A track sprocket's aluminium hub slides onto a 25 mm shaft with two keys and must be kept from coming off the end by one M8 × 20 cap screw in the shaft's centre. The shaft ends 0.5 mm inside the hub's outer face; the hub's bore opens to 26 mm there, its two keyways reach 15.8 mm from the axis, and the face is flat out to 66 mm diameter at the bottom of a recess 26 mm deep. Side thrust from the track is at most 600 N, mud and water get in, and 400 retaining pieces are needed a year.

The piece has to bridge from the screw's head to the hub's face, so it is a thick turned washer in C45, zinc plated.

It is 36 mm across. Less its chamfer, that gives a 4.4 mm wide bearing ring outside the bore's mouth and covers the ends of both keyways, so the keys cannot creep out either. The hole is 8.5 mm for the M8 screw.

Because the shaft stops 0.5 mm short, the cap presses on the hub alone and the screw really clamps it. The cap then bends like a dish. With 5 kN in the screw, eight times the side thrust, the moment across its diameter is about 5,000 × 9.8 / π = 16 N m. At 4 mm thick that gives some 210 MPa, which C45 bears. So the screw must be tightened to only 8 N m (5 kN × 8 mm × 0.2), and threadlocker keeps it there. The usual 25 N m for an M8 screw would put about 16 kN in it and some 660 MPa in the cap, which would stay bent. The screw keeps 15.5 mm of thread in the shaft. The outer edges have 0.6 mm chamfers.

The model, in CadQuery:

```python
"""End cap."""

import cadquery as cq

CAP_D, CAP_T = 36, 4


def tube_section(bore, d, length, edge=0.3):
    return [(bore / 2, 0), (d / 2 - edge, 0), (d / 2, edge), (d / 2, length - edge), (d / 2 - edge, length), (bore / 2, length)]


END_CAP = tube_section(8.5, CAP_D, CAP_T, 0.6)

cap = cq.Workplane("XZ").polyline(END_CAP).close().revolve(360, (0, 0, 0), (0, 1, 0))

result = cap
```
